A float switch hangs through the top of a chiller's water tank and needs a sound, watertight thread there. The tank is HDPE with a 4 mm wall and a 32 mm hole. The switch has a G3/4 thread 12 mm long, a float 22 mm across that must pass through with it, and a flat gasket, 27 x 36 mm, that seals on top. A 6 mm foam blanket covers the tank round this spot and mustn't get under the gasket. The water is deionised, 4 to 35 °C, at no pressure. We need 300 a year.

Four millimetres of tank wall hold little more than two turns of G3/4, so the thread needs a body of its own. HDPE can't be glued reliably, but it spin welds to itself, and that calls for a round part in the same plastic. I turn and tap it from rod in one chucking, so thread and sealing face are square to each other.

A 32 mm pilot, 4 mm long, centres it in the hole and ends flush inside. The 40 mm collar gives a welding ring of π/4 × (40² - 32²) = 450 mm² and a full seat for the 36 mm gasket. It is 10 mm high, so the seat stands 4 mm clear of the foam.

The thread runs right through, 14 mm, and takes all 12 of the switch's. Its core of about 24.6 mm lets the float pass with 1.3 mm to spare all round.

CAD program (build123d, mm):

```python
"""Level boss."""

import math
from collections import namedtuple
from build123d import *

Z = Vector(0, 0, 1)
ORIGIN = Vector(0, 0, 0)
CUT = Mode.SUBTRACT
Thread = namedtuple("Thread", "d pitch")
G34 = Thread(26.44, 1.814)
BREAK = 0.3
LEAD_IN = 0.5
TANK_WALL = 4
LEVEL_HOLE = 32
LEVEL_BOSS = 10
LEVEL_BOSS_D = 40


def frame(at, axis, across=None):
    """A place whose z points along axis, and its x along across."""
    return Plane(origin=at, x_dir=across, z_dir=axis).location


def rounded(points, radii):
    """The lines and arcs through points, with a radius for each corner between the ends."""
    points, edges = [Vector(p) for p in points], []
    last = points[0]
    for before, corner, after, radius in zip(points, points[1:], points[2:], radii):
        inward, onward = (corner - before).normalized(), (after - corner).normalized()
        half_turn = math.radians(inward.get_angle(onward)) / 2
        start, end = corner - inward * radius * math.tan(half_turn), corner + onward * radius * math.tan(half_turn)
        if (start - last).length > 1e-6:
            edges.append(Edge.make_line(last, start))
        if radius:
            edges.append(Edge.make_three_point_arc(start, corner + (onward - inward).normalized() * radius * (1 / math.cos(half_turn) - 1), end))
        last = end
    return [*edges, Edge.make_line(last, points[-1])]


def outline_of(points):
    """A face on XY through (x, y) or (x, y, corner radius); the first corner is sharp."""
    return Face(Wire(rounded([p[:2] for p in (*points, points[0])], [p[2] if len(p) > 2 else 0 for p in points[1:]])))


def turned(*profile, place=Location(), mode=Mode.ADD):
    """A profile of (r, z) or (r, z, corner radius), revolved about z."""
    add(place * Solid.revolve(Plane.XZ * outline_of(profile), 360, Axis.Z), mode=mode)


def countersunk(d, depth, mouth, way, lead=BREAK):
    """A bore with a flat floor and a lead-in."""
    turned((0, 0), (d / 2 + lead, 0), (d / 2, lead), (d / 2, depth), (0, depth), place=frame(mouth, way), mode=CUT)


def pilot(d, length, shoulder=0):
    """A spigot under a shoulder, with a lead-in."""
    end = shoulder - length
    turned((0, end), (d / 2 - LEAD_IN, end), (d / 2, end + LEAD_IN), (d / 2, shoulder), (0, shoulder))


def collar(d, start, end):
    """A cylinder whose edge at end is broken."""
    turned((0, start), (d / 2, start), (d / 2, end - math.copysign(BREAK, end - start)), (d / 2 - BREAK, end), (0, end))


with BuildPart() as part:
    pilot(LEVEL_HOLE, TANK_WALL, -LEVEL_BOSS)
    collar(LEVEL_BOSS_D, -LEVEL_BOSS, 0)
    countersunk(G34.d, LEVEL_BOSS + TANK_WALL, ORIGIN, -Z)  # G3/4

result = part.part
```
